Background: a drone's arm folds down by 90 degrees, and this part joins it to the hub. Datum: the pivot axis, x outward, z up.
- Hub plates at z = -13 and +23, each with M3 screws at x = -17 and -47, y = ±12.
- The arm's lugs, 17.8 mm wide over their washers, turn on a 5 mm pin with its ends 30 mm apart.
- The arm carries a 29 mm flange, 7 mm from the pivot and centred 3 mm above it. This part must stop it at 3 degrees above level and at 87 below.
- Rotor thrust turns the arm upward with 7.4 N·m.
- The lugs have a 2.5 mm hole for a safety pin. With the arm spread it stands at x = 0, z = 8, and this part needs the same hole in line with it.
- A 5 mm latch pin slides level at z = 7, from x = -11 home to -25, with 4 mm spare outward. It has 7.5 mm knob feet outside and a 5.4 mm spring on a 3 mm rod behind.
- Leads enter from the hub through an 11 mm grommet at z = -4.5.
- Outdoor use; 1,800 a year.

The arm needs a fork that ties both plates together and stops it at each end of its swing. I mill it from 6061 aluminium and anodise it.

It is 30 mm wide with an 18 mm gap, so each cheek is 6 mm, enough for M3 threads with 1.5 mm of wall either side. The gap flares at the mouth to guide the lugs in.

The nose does both stopping jobs. Its front face leans 3 degrees and takes the flange under thrust; its underside takes it when folded. Thrust therefore never reaches the latch.

The latch slot is 5.1 mm wide and gives the pin 18 mm of travel. A 3 mm web at the back seats the spring and has holes for the rod and the grommet.

Recesses 4.5 mm deep lighten the cheeks between the screw bosses. A shallow ramp on each recess's front edge leads a knob back out, so the latch cannot hang there.

The part in build123d (millimetres):

```python
"""Hinge base."""

import math
from build123d import *

M3 = 3
M3_PITCH = 0.5
TAP_DEPTH, DRILL_DEPTH = 7.5, 9.5  # blind threads
DRILL_POINT = 118
LEAD_IN = 0.3
HUB_H = 36
PIVOT_H = 13
DIHEDRAL = 3
BASE_W, FORK_W, BASE_BACK, WEB_T, FORK_R = 30, 18, -50, 3, 6.5
FLARE_X, FLARE = 5, 15  # lead-in at the fork's mouth
BASE_SCREW_X, BASE_SCREW_Y, BOSS_W = (-17, -47), 12, 6
BASE_FOOT_X, NOSE_TOP, NOSE_R, SCOOP_R, HEEL_R = -13, 16, 9, 6.5, 4.2
RECESS_X, RECESS_Z, RECESS_DEPTH, RECESS_R = (-43, -21), -9.5, 4.5, 3.2
RAMP, RAMP_R = 1.2, 2.2  # depth and end radius of the chamfer that leads a knob's foot back out of the recess
BACK_RECESS_Z = (-1.5, 11.5)  # between the rear screws
WEB_WINDOW, WEB_WINDOW_Z = (12, 8, 3.2), 16  # width, height and corner
BUSH_Z = -4.5
BUSH_D = 11
SAFETY_Z, SAFETY_D, CHEEK_HOLE_X = 8, 2.5, -31.5
PIN_D = 5
LATCH_X, LATCH_Z, LATCH_TRAVEL, LATCH_RESERVE = -11, 7, 14, 4
LATCH_SLOT_W = 5.1
KNOB_FOOT = (7.5, 2)
GUIDE_D = M3
GUIDE_PLAY = 0.1
STOP_X = 7
DOWN = (Align.CENTER, Align.CENTER, Align.MAX)


def turned(point, angle):
    """A point of a plane, turned about the origin."""
    c, s = math.cos(math.radians(angle)), math.sin(math.radians(angle))
    return point[0] * c - point[1] * s, point[0] * s + point[1] * c


def nearest(sketch, *points):
    return [sketch.vertices().sort_by_distance((*p, 0))[0] for p in points]


def blind_thread(d=M3, pitch=M3_PITCH, depth=TAP_DEPTH, drilled=DRILL_DEPTH):
    """The room of a blind tapped hole, from z = 0 downward."""
    core = (d - pitch) / 2
    point = core / math.tan(math.radians(DRILL_POINT / 2))
    with BuildPart(mode=Mode.PRIVATE) as hole:
        with BuildSketch(Plane.XZ):
            Polygon((0, 0), (0, -drilled - point), (core, -drilled), (core, -depth), (d / 2, -depth), (d / 2, 0), align=None)
        revolve(axis=Axis.Z)
    return hole.part


BASE_SCREWS = [(x, s * BASE_SCREW_Y) for x in BASE_SCREW_X for s in (-1, 1)]


def base_profile():
    """A cheek from the side. The nose's front and underside are the arm's two stops."""
    top, slope = HUB_H - PIVOT_H, math.tan(math.radians(DIHEDRAL))
    stop = STOP_X / math.cos(math.radians(DIHEDRAL))
    front, back = BASE_SCREW_X
    heel, chin, brow = (BASE_FOOT_X, -stop + BASE_FOOT_X * slope), turned((STOP_X, -STOP_X), DIHEDRAL), (stop - NOSE_TOP * slope, NOSE_TOP)
    scoops = [(x, NOSE_TOP) for x in (front + BOSS_W / 2, front - BOSS_W / 2, back + BOSS_W / 2)]
    with BuildSketch(mode=Mode.PRIVATE) as profile:
        Polygon((BASE_BACK, -PIVOT_H), (BASE_FOOT_X, -PIVOT_H), heel, chin, brow, scoops[0], (scoops[0][0], top), (scoops[1][0], top),
                scoops[1], scoops[2], (scoops[2][0], top), (BASE_BACK, top), align=None)
        fillet(nearest(profile, *scoops), SCOOP_R)
        fillet(nearest(profile, heel), HEEL_R)
        fillet(nearest(profile, chin), NOSE_R)
        fillet(nearest(profile, brow), 1)
    return profile.sketch


def latch_slot():
    with BuildSketch(mode=Mode.PRIVATE) as slot:
        with Locations((LATCH_X + (LATCH_RESERVE - LATCH_TRAVEL) / 2, LATCH_Z - (LATCH_SLOT_W - PIN_D) / 2)):
            SlotCenterToCenter(LATCH_TRAVEL + LATCH_RESERVE, LATCH_SLOT_W)
    return slot.sketch


def base_recess():
    """The lightening recess in each cheek; it runs out at the top."""
    with BuildSketch(mode=Mode.PRIVATE) as recess:
        with Locations((RECESS_X[0], RECESS_Z)):
            RectangleRounded(RECESS_X[1] - RECESS_X[0], HUB_H, RECESS_R, align=(Align.MIN, Align.MIN))
        with Locations((BASE_BACK, sum(BACK_RECESS_Z) / 2)):
            Rectangle(2 * (RECESS_X[0] - BASE_BACK), BACK_RECESS_Z[1] - BACK_RECESS_Z[0])
    return recess.sketch


def knob_ramp():
    """The chamfer on the recess's front edge, at the cheek's face. It is as long as a knob's foot is wide."""
    with BuildSketch(mode=Mode.PRIVATE) as ramp:
        with Locations((RECESS_X[1] + RAMP - RAMP_R, LATCH_Z)):
            SlotCenterToCenter(KNOB_FOOT[0], 2 * RAMP_R, rotation=90)
    return ramp.sketch


def fork_gap():
    """The room between the cheeks, from above; it flares and runs out at the nose."""
    back, front, y = BASE_BACK + WEB_T, STOP_X + 2.5 * FORK_R, FORK_W / 2
    mouth = y + (front - FLARE_X) * math.tan(math.radians(FLARE))
    with BuildSketch(mode=Mode.PRIVATE) as gap:
        Polygon((back, -y), (FLARE_X, -y), (front, -mouth), (front, mouth), (FLARE_X, y), (back, y), align=None)
        ends = gap.vertices().group_by(Axis.X)
        fillet(ends[0] + ends[-1], FORK_R)
    return gap.sketch


def flanks(width):
    """Both side faces of a hinge part at the pivot, looking outward."""
    return Locations(Plane.XZ.offset(width / 2), Plane.ZX.offset(width / 2))


with BuildPart() as base:
    with BuildSketch(Plane.XZ):
        add(base_profile())
        add(latch_slot(), mode=Mode.SUBTRACT)
        Circle(PIN_D / 2, mode=Mode.SUBTRACT)
        with Locations((0, SAFETY_Z), (CHEEK_HOLE_X, LATCH_Z)):
            Circle(SAFETY_D / 2, mode=Mode.SUBTRACT)
    extrude(amount=BASE_W / 2, both=True)
    with flanks(BASE_W):
        Cone(PIN_D / 2, PIN_D / 2 + LEAD_IN, LEAD_IN, align=DOWN, mode=Mode.SUBTRACT)
    extrude(fork_gap(), HUB_H, both=True, mode=Mode.SUBTRACT)
    with BuildSketch(Plane.XZ.offset(BASE_W / 2), Plane.XZ.offset(-BASE_W / 2)):
        add(base_recess())
    extrude(amount=RECESS_DEPTH, both=True, mode=Mode.SUBTRACT)
    with BuildSketch(Plane.XZ.offset(BASE_W / 2)):
        add(knob_ramp())
    ramp = extrude(amount=-(RAMP + RAMP_R) / 2, taper=45, mode=Mode.SUBTRACT)
    mirror(ramp, Plane.XZ, mode=Mode.SUBTRACT)
    with BuildSketch(Plane.YZ.offset(BASE_BACK)):
        with Locations((0, WEB_WINDOW_Z)):
            RectangleRounded(*WEB_WINDOW)
        with Locations((0, BUSH_Z)):
            Circle(BUSH_D / 2)
        with Locations((0, LATCH_Z)):
            Circle((GUIDE_D + GUIDE_PLAY) / 2)
    extrude(amount=WEB_T + FORK_R, mode=Mode.SUBTRACT)
    with Locations(Pos(0, 0, HUB_H - PIVOT_H), Pos(0, 0, -PIVOT_H) * Rot(180, 0, 0)), Locations(BASE_SCREWS):
        add(blind_thread(), mode=Mode.SUBTRACT)

result = base.part
```
